The bumper of an outdoor vehicle is a painted steel tube with open ends, 22 mm outside and 19 mm inside. Each end needs a closure that keeps out mud and water and covers the sawn edge, because people grip the tube and brush past it. It should stand out no more than 5 mm beyond the tube's end, and may reach 30 mm into it. It carries no load apart from knocks, and is never taken out again. With two to a vehicle, 40 are needed a year.

A pushed-in plastic cap would be the usual answer, but knocks and hands work it loose. As the plug never has to come out, I bond it in, and turn it from 6061 bar, which doesn't rust where the surface gets scratched.

The shank is 18.6 mm in diameter. In the 19 mm bore that leaves 0.2 mm all round for adhesive. It is 10 mm long, about half its diameter, which gives some 580 mm² of bond and keeps the plug straight while it sets. A 0.5 mm chamfer leads it in.

The head has the tube's own 22 mm diameter, so it covers the sawn edge and leaves no step to catch on. It is 2 mm thick with a 1 mm chamfer, to be smooth in the hand. The plug is turned and parted off, and the head is then faced and chamfered in a collet.

CAD program (OpenSCAD, mm):

```openscad
// Bumper plug.

$fn = 96;

BUMPER_D = 22;
BUMPER_WALL = 1.5;
PLUG_HEAD = 2;
PLUG_DEPTH = 10;
PLUG_R = BUMPER_D / 2 - BUMPER_WALL - 0.2;  // bonded in the tube
PLUG_PROFILE = [
    [PLUG_R - 0.5, -PLUG_DEPTH],
    [PLUG_R, 0.5 - PLUG_DEPTH],
    [PLUG_R, 0],
    [BUMPER_D / 2, 0],
    [BUMPER_D / 2, PLUG_HEAD - 1],
    [BUMPER_D / 2 - 1, PLUG_HEAD]
];

module plug() {
    rotate_extrude()
        polygon(concat([[0, -PLUG_DEPTH]], PLUG_PROFILE, [[0, PLUG_HEAD]]));
}

plug();
```
